Six flat fan nozzles wet the glass ahead of a roller brush 1,128 mm long, and one bar must feed and hold them. The nozzles spray at 110 degrees, have G1/8 threads and 12 mm hexagons, and pass up to 1.4 l/min each; their tips stand 12 mm below the bar. A valve, also G1/8, feeds the bar from above at up to 4 bar; it stands 55 mm to the right of the bar's middle, seen from the rail, beside a sensor plate. The bar hangs on the front of a slotted rail, whose groove for M5 screws is 74 mm above the glass. The nozzles' tips should be about 70 mm above it. A socket spanner must reach every nozzle. The product is built 200 times a year.

Pipe and bracket are combined in one 6063 profile, extruded with its own die: an 18 × 22 mm body with a bore, and a 2.5 mm fin that is screwed to the rail at five points. It is sawn to 1,000 mm, drilled, tapped and anodised.

From 70 mm up, each fan covers 2 × 70 × tan 55 = 200 mm. At a pitch of 190 mm the fans overlap by 10 mm, and the outer ones reach 575 mm from the middle, past the brush's end at 564.

The 8.8 mm bore is also the tapping size for G1/8, so the ends are only tapped, for plugs. At 8.3 l/min, half of it to each side of the valve, the water runs at 1.1 m/s at most, which costs little pressure, so all nozzles get nearly the same.

The body's axis stands 12.5 mm off the rail. That leaves 10 mm from a nozzle's axis to the fin, room for a socket. The fin's screws lie midway between nozzles.

The model, in FreeCAD:

```python
"""Spray bar. The origin is in the middle of its bore; x runs to the rail, y up, and z to the left, seen from the rail.

END_TOP, RAIL_VS, SCREW_V and BAR_V are heights from a line 80 above the glass; VALVE_Y and the lists in YS count to the right.
"""

import FreeCAD as App
import Part
from FreeCAD import Vector

CLEAR = {3: 3.4, 4: 4.5, 5: 5.5, 6: 6.6, 8: 9, 10: 10.5, 12: 13}
G18 = 9.728
SIDES = (-1, 1)  # left, right
END_TOP = 24
CELL = 20
RAIL_VS = [END_TOP - CELL / 2 - k * CELL for k in range(3)]
SCREW_V = RAIL_VS[1]
BAR_L, BAR_W, BAR_H, BAR_BORE, BAR_FIN = 1000, 18, 22, 8.8, 2.5  # spray bar
BAR_REACH = 12.5  # from the rail to the ports, which leaves room for a socket spanner on the nozzles
BAR_V = 13
BAR_SCREW_YS, VALVE_Y = (-380, -190, 0, 190, 380), 55
NOZZLE_YS = [(k - 2.5) * 190 for k in range(6)]


def bar_section():
    """A manifold profile with a fin that is screwed to the front rail."""
    low, fin, knee = SCREW_V - 8 - BAR_V, BAR_REACH - BAR_FIN, -BAR_H / 2
    points = [
        (-BAR_W / 2, knee),
        (fin, knee),
        (fin, low),
        (BAR_REACH, low),
        (BAR_REACH, knee + 2 * BAR_FIN),
        (BAR_W / 2, knee + 2 * BAR_FIN),
        (BAR_W / 2, BAR_H / 2),
        (-BAR_W / 2, BAR_H / 2),
    ]
    outline = [Vector(x, y, -BAR_L / 2) for x, y in points]
    return Part.Face(Part.makePolygon(outline + outline[:1]))


PLUG_DEEP = 10  # tapped G1/8 at both ends of the spray bar

bar = bar_section().extrude(Vector(0, 0, BAR_L))
bar = bar.cut(Part.makeCylinder(BAR_BORE / 2, BAR_L, Vector(0, 0, -BAR_L / 2)))

holes = [Part.makeCylinder(G18 / 2, PLUG_DEEP, Vector(0, 0, end * BAR_L / 2), Vector(0, 0, -end)) for end in SIDES]
holes += [Part.makeCylinder(G18 / 2, BAR_H / 2, Vector(0, 0, -y), Vector(0, -1, 0)) for y in NOZZLE_YS]
holes.append(Part.makeCylinder(G18 / 2, BAR_H / 2, Vector(0, 0, -VALVE_Y), Vector(0, 1, 0)))
holes += [
    Part.makeCylinder(CLEAR[5] / 2, BAR_FIN, Vector(BAR_REACH, SCREW_V - BAR_V, -y), Vector(-1, 0, 0))
    for y in BAR_SCREW_YS
]
for hole in holes:
    bar = bar.cut(hole)

result = bar
Part.show(result)
```
